- Fixed part of an air-driven slide. Datum: front end x = 0, centreline y = 0, mounting face z = 0.
- Two 16 mm pistons, axes y = ±13, z = 11; 0.7 MPa, proof 1.05 MPa.
- In each bore, from the front: 17 x 1 circlip, cover set 15.2 mm, travel 32.1, piston set 16.2, air space 2.4, cap 4.7, circlip. Covers and caps seal at 17 mm; the free piston seal is 16.7 mm.
- M5 air connections on the +y side only. Air enters at x = 9.9 to 15.4 and 62.9 to 68.1.
- On top: guide 24.96 mm wide, underside z = 21.5, M4 screws at x = 7, 30.5, 46. Moving parts pass above z = 22.45.
- Rear bracket: M4 at y = 2.5 and 23.5, z = 17.3; 3 mm pins below at z = 4.5.
- Machine: M6 from below or M5 from above at x = 19 and 59; 5 mm pins at y = 24.
- Two 4 mm groove switches on the -y side, adjustable lengthwise.
- 2,000 a year.

The parts in each bore, with 1.2 mm of metal outside each circlip, add up to a length of 75 mm. The section is constant and the switches must slide, so I extrude it in 6063-T6 with two T-grooves, then saw, machine, hone and hard anodise it.

At 22 mm high it stays 0.45 mm under the moving parts. A 0.5 mm deep seat locates the guide. The 10 mm wall between the bores takes the guide and machine screws.

Each port, at x = 13 and 65, is drilled from the +y side through one bore into the other, so one connection feeds both and nothing needs plugging.

The 17 mm front seat is 16.7 mm deep, past the front port. A 16.7 mm piston seal therefore goes in without touching the port and first meets the bore at a 30 degree cone. One base pin gets a round hole and the other a slot, so their spacing may vary.

CAD program (build123d, mm):

```python
"""Body."""

from math import radians, tan
from build123d import *

WIDTH = 56
BORE_D = 16
BORE_Y, BORE_Z = 13, 11
EDGE = 0.3
END_BEVEL = 0.6
LEAD_IN = 30  # degrees, on the cones that seals are pushed over
PITCH = {2: 0.4, 2.5: 0.45, 3: 0.5, 4: 0.7, 5: 0.8, 6: 1, 8: 1}  # M8 is fine pitch
DOWEL_D = 5
PIN_H = 4.5
PIN_TIGHT = 2.97
BODY_L = 75
BODY_H = 22
BODY_BEVEL, FOOT_BEVEL = 1, 0.5
GROOVE_Z, MOUTH_W, MOUTH_BEVEL = (7, 14), 3, 0.4
GROOVE_W, GROOVE_H, LIP_T, GROOVE_R = 4.3, 3.5, 1.2, 0.5  # for 4 mm cylinder switches
MOUNT_X = (19, 59)
MOUNT_THREAD_H, MOUNT_CBORE_D, MOUNT_CBORE_Z = 12, 9.5, 17  # M6 from below or M5 from above
BASE_DOWEL_Y, BASE_DOWEL_H, BASE_SLOT_L = 24, 4, 6
SEAT_D, SEAT_MOUTH_D, REAR_SEAT = 17, 17.7, 6.6
FRONT_SEAT = 16.7  # runs past the front port, so the piston seal first touches at the cone behind it
RING_GROOVE_D = 17.8
RING_GROOVE_W = 1.1
RING_MARGIN = 1.2
PORT_X, PORT_THREAD_H, PASSAGE_D = (13, 65), 5, 3.5  # M5 x 0.8 air ports: retract, extend
GUIDE_SEAT_H = 0.5
GUIDE_THREAD_H, BRACKET_THREAD_H = 10.5, 8.2
GUIDE_W = 25
GUIDE_Z = BODY_H - GUIDE_SEAT_H
GUIDE_SCREW_X = (7, 30.5, 46)  # front, through the stop block, rear
BRACKET_SCREW_Y, BRACKET_SCREW_Z, BRACKET_PIN_Z = (2.5, 23.5), 17.3, 4.5
SIDES = (-1, 1)  # near, far
FRONT = (-1, 0, 0)
REAR = (1, 0, 0)
FAR = (0, 1, 0)
DOWN = (0, 0, -1)
UP = (0, 0, 1)
FOOT = (Align.CENTER, Align.CENTER, Align.MIN)


def outline(corners):
    """A sketch through corners (u, v), or (u, v, radius) where they are rounded."""
    with BuildSketch() as sketch:
        Polygon(*[c[:2] for c in corners], align=None)
        for u, v, radius in (c for c in corners if len(c) == 3):
            fillet(sketch.vertices().sort_by_distance((u, v, 0))[0], radius)
    face = sketch.sketch.face()
    return face if face.normal_at().Z > 0 else -face


def half_section(*corners):
    """The section of a round piece on the z axis, through corners (diameter, z)."""
    return Plane.XZ * outline([(c[0] / 2, *c[1:]) for c in corners])


def facing(way, points):
    """Places on a face that looks this way."""
    return Locations(*[Plane(p, z_dir=way) for p in points])


def drill_point(d):
    return d / 2 / tan(radians(59))


def lead_in(wide, narrow):
    """The length of a lead-in cone between two diameters."""
    return (wide - narrow) / 2 / tan(radians(LEAD_IN))


def tap_drill(d):
    return round(d - PITCH[d], 2)


def drilled_for(d, depth):
    """How deep the tap drill goes at full diameter."""
    return depth + 2 * PITCH[d]


def hole(*steps, point=False, mouth=EDGE):
    """Cuts a hole of steps (diameter, depth) with a chamfered mouth at each current place."""
    first, (last, floor) = steps[0][0], steps[-1]
    corners, top = [(0, 0), (first + 2 * mouth, 0)], mouth
    for d, depth in steps:
        corners += [(d, -top), (d, -depth)]
        top = depth
    corners.append((0, -floor - point * drill_point(last)))
    add(Solid.revolve(half_section(*dict.fromkeys(corners)), 360, Axis.Z), mode=Mode.SUBTRACT)


def thread_mouth(d):
    return 0.3 if d >= 5 else 0.1


def tapped_hole(d, depth):
    hole((d, depth), (tap_drill(d), drilled_for(d, depth)), point=True, mouth=thread_mouth(d))


def reamer_drill(d):
    return round(d - 0.2, 1)


def reamed_hole(d, depth):
    hole((d, depth), (reamer_drill(d), depth + 0.5), point=True)


def bevel_ends(rim, length):
    """Bevels both ends of an extrusion along its outer rim."""
    with BuildPart() as bar:
        extrude(Plane.YZ * outline(rim), length)
        chamfer(bar.edges().filter_by(Axis.X, reverse=True), END_BEVEL)
    add(bar.part, mode=Mode.INTERSECT)


def body_corners(base=0):
    """The extrusion, with two switch grooves in its near side."""
    y = WIDTH / 2
    lip, floor = LIP_T - y, LIP_T + GROOVE_H - y
    corners = [(FOOT_BEVEL - y - base, base), (y - FOOT_BEVEL + base, base), (y, FOOT_BEVEL), (y, BODY_H - BODY_BEVEL),
               (y - BODY_BEVEL, BODY_H), (BODY_BEVEL - y, BODY_H), (-y, BODY_H - BODY_BEVEL)]
    half = [(-y, MOUTH_W / 2 + MOUTH_BEVEL), (MOUTH_BEVEL - y, MOUTH_W / 2), (lip, MOUTH_W / 2), (lip, GROOVE_W / 2, 0.4), (floor, GROOVE_W / 2, GROOVE_R)]
    for z in GROOVE_Z[::-1]:
        corners += [(c[0], z + c[1], *c[2:]) for c in half] + [(c[0], z - c[1], *c[2:]) for c in half[::-1]]
    return corners + [(-y, FOOT_BEVEL)]


def body_rim():
    return [c for c in body_corners() if not FOOT_BEVEL < c[1] < BODY_H - BODY_BEVEL]


bores = [s * BORE_Y for s in SIDES]
with BuildPart() as body:
    extrude(Plane.YZ * outline(body_corners()), BODY_L)
    bevel_ends(body_rim(), BODY_L)
    with Locations((BODY_L / 2, 0, GUIDE_Z)):
        Box(BODY_L, GUIDE_W, GUIDE_SEAT_H, align=FOOT, mode=Mode.SUBTRACT)
    # Both bores, with seats, lead-in cones and ring grooves at each end; each groove's unloaded flank is a ramp for the O-ring
    for way, x, seat in ((FRONT, 0, FRONT_SEAT), (REAR, BODY_L, REAR_SEAT)):
        groove = RING_MARGIN + RING_GROOVE_W
        section = half_section((0, 0), (SEAT_MOUTH_D, 0), (SEAT_D, -lead_in(SEAT_MOUTH_D, SEAT_D)), (SEAT_D, -RING_MARGIN),
                               (RING_GROOVE_D, -RING_MARGIN), (RING_GROOVE_D, -groove), (SEAT_D, -groove - lead_in(RING_GROOVE_D, SEAT_D)),
                               (SEAT_D, -seat), (BORE_D, -seat - lead_in(SEAT_D, BORE_D)), (BORE_D, -BODY_L / 2), (0, -BODY_L / 2))
        with facing(way, [(x, y, BORE_Z) for y in bores]):
            add(Solid.revolve(section, 360, Axis.Z), mode=Mode.SUBTRACT)
    # Each port runs through the far bore and the middle wall into the near one
    with facing(FAR, [(x, WIDTH / 2, BORE_Z) for x in PORT_X]):
        hole((5, PORT_THREAD_H), (tap_drill(5), WIDTH / 2 - BORE_Y), (PASSAGE_D, WIDTH / 2 + BORE_Y))
    with facing(DOWN, [(x, 0, 0) for x in MOUNT_X]):
        hole((6, MOUNT_THREAD_H), (tap_drill(6) + 0.1, BODY_H))
    with facing(UP, [(x, 0, GUIDE_Z) for x in MOUNT_X]):
        hole((MOUNT_CBORE_D, GUIDE_Z - MOUNT_CBORE_Z))
    with facing(UP, [(x, 0, GUIDE_Z) for x in GUIDE_SCREW_X]):
        tapped_hole(4, GUIDE_THREAD_H)
    with facing(REAR, [(BODY_L, y, BRACKET_SCREW_Z) for y in BRACKET_SCREW_Y]):
        tapped_hole(4, BRACKET_THREAD_H)
    with facing(REAR, [(BODY_L, y, BRACKET_PIN_Z) for y in BRACKET_SCREW_Y]):
        reamed_hole(PIN_TIGHT, PIN_H)
    with facing(DOWN, [(MOUNT_X[1], BASE_DOWEL_Y, 0)]):
        reamed_hole(DOWEL_D, BASE_DOWEL_H)
    with BuildSketch():
        with Locations((MOUNT_X[0], BASE_DOWEL_Y)):
            SlotOverall(BASE_SLOT_L, DOWEL_D)
    extrude(amount=BASE_DOWEL_H, mode=Mode.SUBTRACT)

result = body.part
```
